- Closes the inboard side of a hub motor in a delivery robot's wheel, turns with it at up to 167 rpm, and carries one of its two bearings.
- Datum: the wheel's middle plane; distances run inboard along the axle.
- Bearing 6203 (17 × 40 × 12), from 10 to 22 mm. Shaft seal 17 × 28 × 5, from 23 to 28 mm.
- Rim: bore 136, end face at 22 mm, six M4 threads on a 144 mm circle. An O-ring, 132 × 2, seals the bore.
- Tyre: on the rim's 152 mm seat, end face at 22 mm. The cover keeps it from creeping off inboard.
- The motor's sensor board, inside the bore, reaches 17 mm; its radius is 38 to 60.5. Its lead reaches 18.7 mm.
- A fixed cover stands at 29.8 mm. Two domed screw heads on it (ISO 7380, M4), 7.6 mm across and 20.6 mm from the axis, reach 27.6 mm.
- Load: 1.85 kN on the bearing, half of a kerb fall (estimate).
- Puddles, salt and hose water.
- Need: 4,000 a year.

Bearing, seal and rim must share one axis, and water must stay out. A dished disc in A356, gravity die cast and then turned, gives both; 4,000 a year carry the die.

A boss in the middle holds the bearing in a 39.98 mm seat, 12 mm deep, which grips the outer ring. Behind it a 28 mm bore takes the shaft seal. A sharp mouth can shave the seal as it is pressed in, so a 0.5 mm chamfer opens it to 29 mm; the bore still grips 4.5 mm of the seal's 5. A spigot, 6 mm high, centres the cover in the rim's bore. Seat and spigot open the same way, so one chucking can cut both.

The O-ring lies in a groove 2.7 mm wide in the spigot. The gap there is 1.55 mm, which squeezes the 2 mm cord by 22%.

The disc is 3.5 mm thick. Its inner face lies at 22 mm, 5 mm clear of the sensor board and 3.3 mm clear of the board's lead. At the back only the seal's boss stands out, to 28 mm. Its edge is bevelled by 2.5 mm, which keeps it 0.7 mm clear of the domes of the fixed cover's screw heads. The flange is 162 mm across, with six 4.5 mm holes; it stands 5 mm above the tyre's seat and holds the tyre on. Powder coating protects the outside.

The part in build123d (millimetres):

```python
"""Side cover. z = 0 is the wheel's middle plane and z runs outboard, so distances inboard are negative here."""

import math
from build123d import *

ADD = Mode.ADD
CUT = Mode.SUBTRACT
RIM_BORE = 68
BEAD = 22
COVER_T = 3.5
COVER_BOLTS = 72
COVER_SCREWS = 6
WHEEL_BEARING, WHEEL_SEAT, AXLE_SEAL_D = (17, 40, 12), 39.98, 28   # 6203 in an N7 seat


def sin(degrees):
    return math.sin(math.radians(degrees))


def cos(degrees):
    return math.cos(math.radians(degrees))


def polar(r, angle, about=(0, 0)):
    return about[0] + r * cos(angle), about[1] + r * sin(angle)


def ring_of(r, count, start=0, about=(0, 0)):
    return [polar(r, start + 360 * k / count, about) for k in range(count)]


def outline(*points):
    """A polygon; a third number rounds that corner."""
    with BuildSketch() as s:
        Polygon(*[p[:2] for p in points], align=None)
        for radius in {p[2] for p in points if len(p) > 2}:
            spots = [Vector(p[:2]) for p in points if p[2:] == (radius,)]
            fillet([v for v in s.vertices() if any((Vector(v) - p).length < 1e-5 for p in spots)], radius)
    return s.sketch


def discs(d, points=((0, 0),)):
    with BuildSketch() as s:
        with Locations(*points):
            Circle(d / 2)
    return s.sketch


def pad(axis, sketch, start, end, mode=ADD, taper=0):
    plane = {"x": Plane.YZ.offset(start), "y": Plane.XZ.offset(-start), "z": Plane.XY.offset(start)}[axis]
    way = Vector(*[math.copysign(axis == a, end - start) for a in "xyz"])
    extrude(plane * sketch, abs(end - start), dir=way, taper=taper, mode=mode)


def bore(axis, d, points, start, end):
    pad(axis, discs(d, points), start, end, CUT)


def spun(*profile, mode=ADD):
    """A profile of (radius, z) revolved about z."""
    revolve(Plane.XZ * outline(*profile), Axis.Z, mode=mode)


SEAT = BEAD - WHEEL_BEARING[2]   # the bearings' inner faces lie this far each side of the middle


def cover_hollow():
    """The cast face inside the side cover, from the bearing's boss out to the spigot."""
    return [(25, -SEAT), (25.6, -BEAD, 2), (61.5, -BEAD, 2), (62, 6 - BEAD)]


def cover_profiles():
    """The turned faces: the seats of seal and bearing, the spigot, the O-ring's groove, the flange, and the back."""
    seat, back, spigot, seal, groove = WHEEL_SEAT / 2, -BEAD - COVER_T, RIM_BORE - 0.03, AXLE_SEAL_D / 2, RIM_BORE - 1.55
    return ([(seal + 0.5, -28), (seal, -27.5), (seal, -BEAD), (seat, -BEAD), (seat, -SEAT - 0.5), (seat + 0.5, -SEAT)], [(spigot - 0.5, 6 - BEAD), (spigot, 5.5 - BEAD)],
            [(spigot, 4.2 - BEAD), (groove, 4.2 - BEAD), (groove, 1.5 - BEAD), (spigot, 1.5 - BEAD)], [(spigot, -BEAD), (81, -BEAD)],
            [(81, back + 0.5), (80.5, back), (19.5, back), (17, -28)])


seats, *outside = cover_profiles()
with BuildPart() as p:
    spun(*seats, *cover_hollow(), *sum(outside, []))
    bore("z", 4.5, ring_of(COVER_BOLTS, COVER_SCREWS), -BEAD - COVER_T, -BEAD)

result = p.part
```
